- Frames one corner of the place where an operator sets down a board carrier on a soldering robot's table. Two pins elsewhere do the exact locating.
- Datum: the table's outer corner, with both edges running in the negative direction; height from the seat's top.
- It lies on a seat 45 x 45 mm that ends at the datum.
- Two M4 cap screws come down through it at (-35, -9) and (-9, -35). Their heads bear 3 mm above the seat and are 4 mm high.
- The carrier's sides lie 16 mm in from both table edges; its corner has an 8 mm radius.
- A lid passes over the corner 8 mm above the seat.
- Load: knocks from a carrier of up to 5 kg, set down by hand.
- Flux and solder splashes.
- Four corners a table, two tables: 1,600 a year, preferably all alike.

The carrier needs an edge on two sides of its corner, so the guide is an L with 45 mm legs. Each leg is 15.5 mm wide, which leaves 0.5 mm to the carrier. The pins locate it, and a closer guide would only fight them.

The height is 7 mm. That buries the screw heads flush and leaves 1 mm under the lid. A 1 mm chamfer round the top lets the carrier's edge slide in instead of catching.

The L is symmetrical about its diagonal, so one piece fits all four corners when turned. The inside corner has a 5.5 mm radius for the cutter, and the carrier's 8 mm corner clears it.

I mill it from 6061 plate in two set-ups, the second in soft jaws because of the L. Tumbling takes off the burrs. Black anodising resists flux, and solder does not stick to it.

CAD program (build123d, mm):

```python
"""Corner guide."""

import math
from build123d import *

UP = (0, 0, 1)
UNDER = (Align.CENTER, Align.CENTER, Align.MAX)
CLEAR = {3: 3.4, 4: 4.5, 5: 5.5, 6: 6.6, 8: 9}  # ISO 273 medium
HEAD_ROOM = {3: 6.2, 4: 7.8, 5: 9.5}
CORNER = 45
CORNER_POSTS = [(-35, -9), (-9, -35)]
GUIDE_T = 7
GUIDE_W = 15.5
GUIDE_LEAD = 1


def facing(spots, way):
    return [Location(Plane(spot, z_dir=way)) for spot in spots]


def holes(spots, way, d, depth):
    """Holes that open toward way."""
    with Locations(*facing(spots, way)):
        Cylinder(d / 2, depth, align=UNDER, mode=Mode.SUBTRACT)


def counterbores(spots, way, m, depth, sink):
    holes(spots, way, CLEAR[m], depth)
    holes(spots, way, HEAD_ROOM[m], sink)


def outline(points, mode=Mode.ADD):
    """A polygon in the open sketch, whichever way round its corners are given."""
    area = sum(a[0] * b[1] - b[0] * a[1] for a, b in zip(points, [*points[1:], points[0]]))
    Polygon(*(points if area > 0 else points[::-1]), align=None, mode=mode)


def round_off(sketch, corners, radius):
    fillet([v for v in sketch.vertices() if any(math.dist((v.X, v.Y), c) < 1e-3 for c in corners)], radius)


with BuildPart() as guide:
    with BuildSketch() as face:
        outline([(0, 0), (-CORNER, 0), (-CORNER, -GUIDE_W), (-GUIDE_W, -GUIDE_W), (-GUIDE_W, -CORNER), (0, -CORNER)])
        round_off(face, [(0, 0), (-CORNER, 0), (0, -CORNER), (-GUIDE_W, -GUIDE_W)], 5.5)
        round_off(face, [(-CORNER, -GUIDE_W), (-GUIDE_W, -CORNER)], 2)
    extrude(amount=GUIDE_T)
    chamfer(guide.edges().group_by(Axis.Z)[-1], GUIDE_LEAD)
    counterbores([(x, y, GUIDE_T) for x, y in CORNER_POSTS], UP, 4, GUIDE_T, 4)

result = guide.part
```
